- 8,000,000 a year, eight in each relay.
- Makes and breaks 7 A at 250 V AC against a moving contact, pressed with only 0.11 to 0.13 N.
- Sits in a 0.5 mm thick brass blade, 3.1 mm wide at that height, with the contact axis 1.7 mm below the blade's top edge. The hole can be cut to suit.
- Two such blades face each other, 3.6 mm apart. Between them swings a double-faced contact, 1.7 mm thick overall and 2.2 mm across. The open gap must be 0.4 mm.
- Behind the blade 1 mm is free.
- At assembly the moving contacts are lowered from above between the fixed pairs and must not catch.

With little more than 0.1 N of force, the faces need a metal that stays conductive and stands arcing, so the contact is silver-nickel. It is a rivet, cold-headed from wire that is drawn from sintered stock, and its tail is set behind the blade.

The head's height follows from the stack: (3.6 − 1.7 − 0.4) / 2 = 0.75 mm. Its 2.2 mm diameter matches the moving face.

The rim is rounded by 0.4 mm. It guides the moving contacts in as they come down, and leaves a flat face 1.4 mm across.

A 1.4 mm shank leaves 0.85 mm of brass on each side. The set tail is 1.9 mm across and 0.3 mm high, so it grips all round the hole and stays well within the free space behind.

The model, in FreeCAD:

```python
"""Fixed contact."""

import FreeCAD as App
import Part
from FreeCAD import Vector

BLADE_T = 0.5
CONTACT_D = 2.2
CONTACT_H = 0.75
CLINCH_D, CLINCH_H = 1.9, 0.3
STUD_D = 1.4

end = -BLADE_T - CLINCH_H

clinch = Part.makeCylinder(CLINCH_D / 2, CLINCH_H, Vector(0, 0, end))
clinch = clinch.makeFillet(0.2, [e for e in clinch.Edges if e.CenterOfMass.z < end + 0.01])

stud = Part.makeCylinder(STUD_D / 2, BLADE_T, Vector(0, 0, -BLADE_T))

head = Part.makeCylinder(CONTACT_D / 2, CONTACT_H)
head = head.makeFillet(0.4, [e for e in head.Edges if e.CenterOfMass.z > CONTACT_H - 0.01])

result = clinch.multiFuse([stud, head]).removeSplitter()
Part.show(result)
```
